- Carries a microphone clip on a laptop cradle in a damp vehicle cab.
- Datum: lower cradle screw, at the cradle's face; x right, z up, mm.
- M4 cradle screws at z 0 and 18 enter clinch nuts from behind. The nuts are 7.9 across with a 5.4 shank, need 6.9 to any edge, and are pressed in from the front.
- A cradle lug, z 4 to 14, starts at x −7, runs left and stands 6 proud.
- The clip lies on a plane 15 in front, over x −8.5 to 25.3 and z −16.3 to 33.9.
- Its M3.5 screws, at x 8.4, z −11.5 and 29, reach up to 10.6 behind that plane; their nuts, on 11 mm washers, need a socket.
- Behind the clip protrude a 5.8 roll (upper screw), a 4.5 cone (lower screw) and a 3.2 peg at x 0.9, z 29.
- Loads at x 8.4, z 3.7, 9.9 in front of the clip's plane: 100 N down or inward, 50 N outward.
- 5,000 a year.

The clip's plane stands 15 mm off the cradle, and the cradle screws lie behind the clip. A J-shaped sheet joins the two: front plate, web and rear flange.

Inward, 100 N acts 20.4 mm from the web's middle. In 2 mm DC01 that gives 2,040 / (41.5 × 2² / 6) = 74 MPa beside the lug's window; 1 mm would reach about 300 MPa and bend.

The window is 12 mm high and runs through the rear bend, clearing the lug by at least 0.8 mm. Openings of 9 mm in the front plate let the nuts and their press tool reach the flange. The flange narrows toward the nuts but keeps their edge distance, leaving sockets about 6 mm from each clip screw's axis.

Holes of 6.2, 5.3 and 4 mm clear the roll, cone and peg, so the clip lies flat.

At 5,000 a year it is laser cut and bent, with no die. Inside radii are 2 mm. Black powder coat keeps off the damp.

CAD program (CadQuery, mm):

```python
"""Bracket: origin at the foot of its front left corner, y to the rear, z up; the brief's datum is at (13, 15, 17.75)."""

from math import radians, tan
import cadquery as cq

HEIGHT, WIDTH, DEPTH = 53.5, 39, 15
PLATE_T, PLATE_BEND_R, PLATE_CORNER_R = 2, 2, 6
OUTER_R = PLATE_BEND_R + PLATE_T
NUT_X, NUT_PITCH, ACCESS_D = 13, 18, 9
NUT_ZS = [(HEIGHT + side * NUT_PITCH) / 2 for side in (-1, 1)]
FLANGE_W = NUT_X + 7.2  # an M4 clinch nut needs 6.9 from its axis to an edge
FLANGE_SHOULDER, FLANGE_SLOPE = 8, 51  # where the rear flange starts to narrow, and how steeply
FLANGE_DROP = (FLANGE_W - FLANGE_SHOULDER) * tan(radians(FLANGE_SLOPE))
WINDOW_H, WINDOW_R = 12, 2
WINDOW_REACH = 7.4  # into the web; as far into the flange
CLIP_X, CLIP_Z, SCREW_PITCH = 21.4, 46.8, 40.5  # the axis of the clip's upper screw, and the lower screw under it
SCREW_ZS = [CLIP_Z, CLIP_Z - SCREW_PITCH]
NUT_SHANK_D = 5.4
HEAD_D = 6.5
EYELET_ROLL_D = 5.8
PEG_X = -7.5
PEG_D = 3.2
SINK_DEPTH = 0.6  # depth of the seat for the lower screw's head, which is in the clip, not in this part
FOOT_HOLE_D = HEAD_D - 2 * SINK_DEPTH
CLIP_HOLES = [(EYELET_ROLL_D + 0.4, CLIP_X, SCREW_ZS[0]), (FOOT_HOLE_D, CLIP_X, SCREW_ZS[1]), (PEG_D + 0.8, CLIP_X + PEG_X, CLIP_Z)]

# J section: front plate, web, rear flange
bracket = (
    cq.Workplane("XY")
    .polyline([
        (0, 0), (WIDTH, 0), (WIDTH, PLATE_T), (PLATE_T, PLATE_T),
        (PLATE_T, DEPTH - PLATE_T), (FLANGE_W, DEPTH - PLATE_T), (FLANGE_W, DEPTH), (0, DEPTH),
    ])
    .close()
    .extrude(HEIGHT)
    .edges("|Z").edges(">>X[1]").fillet(PLATE_BEND_R)
    .edges("|Z").edges("<X").fillet(OUTER_R)
    .edges("|Y").edges(">X").fillet(PLATE_CORNER_R)
)

# the flange narrows toward its nuts
flange = (
    cq.Workplane("XZ", origin=(0, DEPTH, 0))
    .polyline([
        (0, 0), (FLANGE_SHOULDER, 0), (FLANGE_W, FLANGE_DROP), (FLANGE_W, HEIGHT - FLANGE_DROP),
        (FLANGE_SHOULDER, HEIGHT), (0, HEIGHT),
    ])
    .close()
    .extrude(PLATE_T)
    .edges("|Y").edges("not <X").fillet(PLATE_CORNER_R)
)
trim = (
    cq.Workplane("XY", origin=(0, DEPTH - PLATE_T, 0))
    .box(FLANGE_W, PLATE_T, HEIGHT, centered=False)
    .cut(flange)
)
bracket = bracket.cut(trim)

# window through the rear bend
for plane, along in (("XZ", "|Y"), ("YZ", "|X")):
    window = (
        cq.Workplane(plane, origin=(0, DEPTH, HEIGHT / 2))
        .rect(2 * WINDOW_REACH, WINDOW_H)
        .extrude(OUTER_R)
        .edges(along).fillet(WINDOW_R)
    )
    bracket = bracket.cut(window)

nuts = [(NUT_X, z) for z in NUT_ZS]
bracket = (
    bracket.copyWorkplane(cq.Workplane("XZ"))
    .pushPoints(nuts).hole(ACCESS_D, PLATE_T)  # lets the clinch nut's press tool through
    .pushPoints(nuts).hole(NUT_SHANK_D, DEPTH)
)
for d, x, z in CLIP_HOLES:
    bracket = bracket.pushPoints([(x, z)]).hole(d, PLATE_T)

result = bracket
```
